Baskets of mushroom substrate slide onto trolley shelves and stand there for weeks in humid growing rooms. This part is one of the ten bars that make up a shelf. There are seven such shelves on a trolley, so we need 2,800 a year.

Each bar lies in the direction of sliding, between a front and a rear rail with inner faces 410 mm apart. The rails are 25 mm high, and baskets cross them, so the tops must be level. Bars are 152 mm apart, centre to centre.

A basket weighs 20 kg, is 350 mm long across the bars, and may rest on a single one if its bottom is warped. Trolleys are pushed by hand, so weight counts.

Growing rooms would rust paint wherever baskets scrape it, so the bar is stainless 304. A standard flat tube, 40 x 25 mm, matches the rails' height and gives the baskets a smooth track 40 mm wide with rounded edges.

The wall can be thin. With a whole basket at mid-span, 196 N over 410 mm bends the tube with 20 N m. At 1 mm wall its section modulus is about 1,050 mm³, so the stress is only 19 MPa.

The length is the full 410 mm between rails, for welding at both ends. At 2,800 a year it pays to leave it at that: two square saw cuts against a stop, and no holes or end shapes.

The model, in CadQuery:

```python
"""Slat."""

import cadquery as cq

FLAT_TUBE, SLAT_W, SLAT, TROLLEY_WALLS, TROLLEY_R = (50, 25), 40, 25, (1.5, 1.2, 1), 2.5  # walls of posts, rails and slats
TROLLEY_X = 230
SLAT_L = 2 * TROLLEY_X - FLAT_TUBE[0]


def box_section(w, h, wall, r, length):
    outer = cq.Workplane("XY").rect(w, h).extrude(length).edges("|Z").fillet(r)
    inner = (
        cq.Workplane("XY")
        .rect(w - 2 * wall, h - 2 * wall)
        .extrude(length)
        .edges("|Z")
        .fillet(r - wall)
    )
    return outer.cut(inner)


slat = box_section(SLAT_W, SLAT, TROLLEY_WALLS[2], TROLLEY_R, SLAT_L)

result = slat
```
